What touches the floor under a heavy cart's casters is a tyre on a cast-steel core. Design the tyre. Datum: the wheel's axis and its middle plane.

- The core's rim is 120 wide. Its radius is 175 in the middle and falls to 173 at both edges.
- The axis runs 200 above the floor.
- A twin wheel turns alongside, with 10 mm between the rims.
- Load: 39 kN on each tyre, standing for hours or rolling at 20 m/min.
- When the cart turns on the spot, the tyre is dragged sideways under this load.
- Smooth concrete with oil and metal chips; the floor must not be marked by steel.
- 240 a year.

Between rim and floor there are 25 mm, growing to 27 at the edges. In that thickness I need a material that carries 39 kN on a tread about 104 wide, or 375 N per mm, and survives being dragged. Polyurethane of 93 Shore A does both better than ordinary rubber, and it stands oil. How far it flattens under a parked load is still to be tested.

It is cured in a mould directly on the blasted and primed core, so the bond covers the whole rim. The inner face follows the core's crown, and a sideways push has to climb that crown as well as shear the bond.

The outer corners are rounded to 8 mm. A sharp edge would tear first when the wheel scrubs in a turn, and the rounding gives the squeezed tread somewhere to go before it reaches its twin.

The part in OpenSCAD (millimetres):

```openscad
// Caster tread.

$fn = 360;

WHEEL_R = 200;
TREAD_EDGE = 8;
CORE_R = 175;
CASTER_W = 120;
CASTER_CROWN = [[CORE_R, 0], [CORE_R - 2, CASTER_W / 2]];

EDGE_STEPS = 24;

// The upper half of a wheel's section, followed by its mirror image.
function both_halves(points) = concat(
    points,
    [for (i = [len(points) - 1 : -1 : 0])
        if (points[i][1] != 0) [points[i][0], -points[i][1]]]
);

// The rounded outer edge of the tread, from its side face to its running face.
tread_edge = [
    for (i = [0 : EDGE_STEPS])
        let (a = 90 * (1 - i / EDGE_STEPS))
        [WHEEL_R - TREAD_EDGE + TREAD_EDGE * cos(a),
         CASTER_W / 2 - TREAD_EDGE + TREAD_EDGE * sin(a)]
];

module tyre() {
    rotate_extrude()
        polygon(both_halves(concat(CASTER_CROWN, tread_edge)));
}

tyre();
```
